Eight of these in series, straight on 220 V, heat the chamber of a laboratory tube furnace.

- Power: about 1,500 W together, so about 190 W and 4 Ω each.
- Each lies in a horizontal channel of 14 mm, 250 mm long, in ceramic fibre and hangs on a 6 mm alumina rod, whose axis is 2 mm above the channel's. It should hang on the channel's axis, at least 0.5 mm clear of the fibre.
- The channel opens to the hot cavity over its middle 220 mm, and the heat should be even over that length.
- At each end a 2 mm connecting wire is welded inside the coil over 8 mm, its centre 4 mm beside the coil's axis.
- The cavity runs at 1100 °C for hours and peaks at 1200 °C, in air. The wire is then up to about 1300 °C (estimate).
- 2,400 a year.

I wind the coil from FeCrAl wire of a 1400 °C grade, which has enough resistance for mains voltage. The 1400 °C holds for thick wire, though: in air, handbooks give about 1225 °C at 1 mm and 1350 °C at 3 mm, so about 1240 °C at 1.2 mm. The hours at 1100 °C, with the wire some 100 °C under its peak, stay within that. The peaks run it about 60 °C over, which costs life: they must be kept short, and how many a coil survives is still to be tested.

The bore is 10 mm. On a 6 mm rod the coil then hangs (10 − 6)/2 = 2 mm low, which puts it on the channel's axis. With 1.2 mm wire it is 12.4 mm outside and 0.8 mm clear all round.

Eighty-eight heating turns of 35.3 mm make 3.1 m. At 1.45 Ω·mm²/m and 1.13 mm² that is 4.0 Ω. Their surface is 117 cm², so 190 W loads it with 1.6 W/cm².

Wire of 1.0 mm would need only 2.2 m for 4 Ω and carry 2.8 W/cm², so it would run hotter. Wire of 1.4 mm would need about 119 turns, with gaps of under 0.5 mm. At 1.2 mm the pitch is 2.5 mm and the gaps are 1.3 mm, even over the full 220 mm.

The connecting wires, welded in over 8 mm, short about three turns at each end. Of 88 turns in all, only about 82 would heat, over 205 mm, at 3.7 Ω and 1.8 W/cm², and the eight coils would draw about 1,600 W. So the coil has 94 turns and is 235 mm long: about 88 turns heat the full 220 mm at 4.0 Ω. It fits the 250 mm channel, with 7.5 mm to spare at each end. I ask the designer of the connecting wires to make each leg that enters a coil 7.5 mm shorter than for a 220 mm coil; otherwise it would lap 15.5 mm and short about six turns.

The model, in CadQuery:

```python
"""Heating coil."""

import cadquery as cq

COIL_WIRE, COIL_D, COIL_PITCH, COIL_TURNS = 1.2, 11.2, 2.5, 94  # eight in series: 26.5 m; with about three turns shorted at each end, 24.8 m heat: 32 ohm, 1500 W cold and 1450 W hot at 220 V
COIL_L = COIL_PITCH * COIL_TURNS

path = cq.Wire.makeHelix(COIL_PITCH, COIL_PITCH, COIL_D / 2)
turn = (
    cq.Workplane(cq.Plane(path.positionAt(0), (1, 0, 0), path.tangentAt(0)))
    .circle(COIL_WIRE / 2)
    .sweep(path, isFrenet=True)
)
start, skin, end = sorted(turn.faces().vals(), key=lambda face: face.Center().z)

skins = [skin.translate(cq.Vector(0, 0, k * COIL_PITCH)) for k in range(COIL_TURNS)]
shell = cq.Shell.makeShell([start, *skins, end.translate(cq.Vector(0, 0, COIL_L - COIL_PITCH))])

result = cq.Workplane(obj=cq.Solid.makeSolid(shell))
```
